If a laser head overruns its travel, a block at each end of its beam has to catch it, and the same block holds the limit switch. The datum is the beam's top face on the rail's centreline. There the beam has two M5 threads, 14 mm deep, 10 mm apart along the rail. The rail ends 26 mm inward of their midpoint and the beam 35 mm outward; the beam's front face is 12 mm ahead of the centreline. A rubber buffer with an M6 × 10 stud points inward, 13 mm ahead and 26 mm up. An M12 × 1 switch stands upright 30.5 mm ahead, with its face 34 mm up. A flag on the head passes 36 mm up, between 18 and 39 mm ahead. The head hits with 2 J, which the buffer takes in about 6 mm. Two per machine make 300 a year.

With 2 J taken in 6 mm, the peak force is 2 × 2 / 0.006 = 670 N. It acts 26 mm above the beam and tries to tip the block outward.

I mill the block from 6061-T6 plate, 54.5 × 22 × 33 mm. It tips about its outer edge, 6 and 16 mm from the two screws, so the farther one carries 670 × 26 × 16 / (16² + 6²) = 950 N. The force also runs 13 mm ahead of the screws and twists the block with 670 × 13 = 8700 N mm. Without any help from friction, the screws, 10 mm apart, would each take 870 N across the beam and 335 N along it, together 930 N in shear. An M5 bears both easily. The screws run through the whole height and reach 7 mm into the beam.

The height of 33 mm surrounds the buffer's M6 thread and stays 3 mm below the passing flag; the screw heads lie behind it. The front end overhangs the beam, so the switch hangs free in front of it. Its M12 × 1 thread goes right through, and turning the switch sets its gap to the flag. The buffer's cross hole lies between screws and switch, with at least 7 mm of metal on either side. The block is symmetrical along the rail, so one part fits both ends.

The model, in OpenSCAD:

```openscad
// Cross stop, in the machine's coordinates: x runs ahead, y along the rail and z up.
//
// The beam's top face is at z = 955, the rail's centreline at x = 1398, and y = 0 is midway between the screws.

$fn = 96;

CLEAR_5 = 5.5;
BLOCK_W = 34;  // width of the size 15 rail's block
BEAM_X = 1370;
BEAM_Z = 915;
BEAM = 80;
BEAM_PORT = 28;
BEAM_TOP = BEAM_Z + BEAM / 2;
CROSS_RAIL_X = BEAM_X + BEAM_PORT;
HANGER = 25;
HANGER_X = CROSS_RAIL_X + BLOCK_W / 2 + 1 + HANGER / 2;
STOP_W = 22;
STOP_H = 33;
STOP_SCREW_Y = [-5, 5];
STOP_BUFFER = [1411, 981];  // x, z
eps = 0.1;

module block(x0, x1, y0, y1, z0, z1) {
    translate([x0, y0, z0])
        cube([x1 - x0, y1 - y0, z1 - z0]);
}

module upright_hole(x, y, d) {
    translate([x, y, BEAM_TOP - eps])
        cylinder(d = d, h = STOP_H + 2 * eps);
}

difference() {
    block(CROSS_RAIL_X - 12, HANGER_X + 12, -STOP_W / 2, STOP_W / 2, BEAM_TOP, BEAM_TOP + STOP_H);

    for (y = STOP_SCREW_Y)
        upright_hole(CROSS_RAIL_X, y, CLEAR_5);

    translate([STOP_BUFFER[0], 0, STOP_BUFFER[1]])
        rotate([90, 0, 0])
            cylinder(d = 6, h = 2 * STOP_W, center = true);

    upright_hole(HANGER_X, 0, 12);  // M12 x 1
}
```
